When air fails, a spring-loaded pin has to hold the robot's raised product arm. The pin sits on the slide. I need its counterpart, which stands on the arm's foot and moves up and down with it.

The datum is the foot's upper face, arm fully up. An M6 × 20 screw comes up through the 12 mm foot, on your part's axis. The pin is 8 mm thick and lies level, 110 mm above the foot, pointing at that axis. Withdrawn, its tip is 13.5 mm from the axis; sprung out, 5.5 mm. The spring pushes with 20 N. The slide's face is 15 mm from the axis.

The arm may also come up while the pin is out, and must then push it aside by itself.

Worst load: the arm is driven down against the pin, 850 N. 300 a year.

The pin can come from one side only, but a round part needs no setting, so I turn it from C45 bar. It is 20 mm thick. The withdrawn pin then clears it by 3.5 mm, and the sprung pin reaches 4.5 mm under its head.

The groove runs from 104.5 to 114.5 mm, 2 mm wider than the pin. With the arm up, the head is 0.5 mm above the pin, so the arm sinks only that far.

The neck is 10 mm thick, half a millimetre from the pin's tip. The pin bears about 7.7 mm off the axis. There 850 N give 67 MPa of bending and 11 MPa of pull, which C45 carries easily.

The top, at 138 mm, is a 45° cone 6 mm high. That is wider than the pin's 4.5 mm of reach, so a rising arm always meets the pin on the slope and pushes it back. The cone is hardened, because the pin scrapes there. The whole part is blackened.

The part in FreeCAD (millimetres):

```python
"""Product catch."""

import FreeCAD as App
import Part
from FreeCAD import Vector

PITCH = {3: 0.5, 4: 0.7, 5: 0.8, 6: 1, 8: 1.25, 10: 1.5, 12: 1.75}
LEAD_IN = 0.5

CATCH_HEAD, CATCH_NECK, CATCH_Z = 20, 10, (-105.5, -95.5, -72)  # z: the groove, and the top
CATCH_RAMP = 6  # wider than the pin reaches under the head
COLUMN_AT = (-210, -115)


def turned(profile):
    """A profile of (radius, z) revolved about z."""
    points = [Vector(r, 0, z) for r, z in profile]
    face = Part.Face(Part.makePolygon(points + points[:1]))
    return face.revolve(Vector(0, 0, 0), Vector(0, 0, 1), 360)


def tapped(shape, d, depth):
    """Blind threads; the tap drill runs on past them."""
    drill = round(d - PITCH[d] + 0.001, 1)
    shape = shape.cut(Part.makeCylinder(d / 2, depth))
    return shape.cut(Part.makeCylinder(drill / 2, depth + 2 * PITCH[d]))


CATCH_SCREW_D = 6  # ISO4762 M6x20
arm = 0

low, under, top = (z - COLUMN_AT[arm] for z in CATCH_Z)
head, neck = CATCH_HEAD / 2, CATCH_NECK / 2
part = turned([
    (0, 0),
    (head - LEAD_IN, 0),
    (head, LEAD_IN),
    (head, low),
    (neck, low),
    (neck, under),
    (head, under),
    (head, top - CATCH_RAMP),
    (head - CATCH_RAMP, top),
    (0, top),
])
part = tapped(part, CATCH_SCREW_D, 10)

result = part
Part.show(result)
```
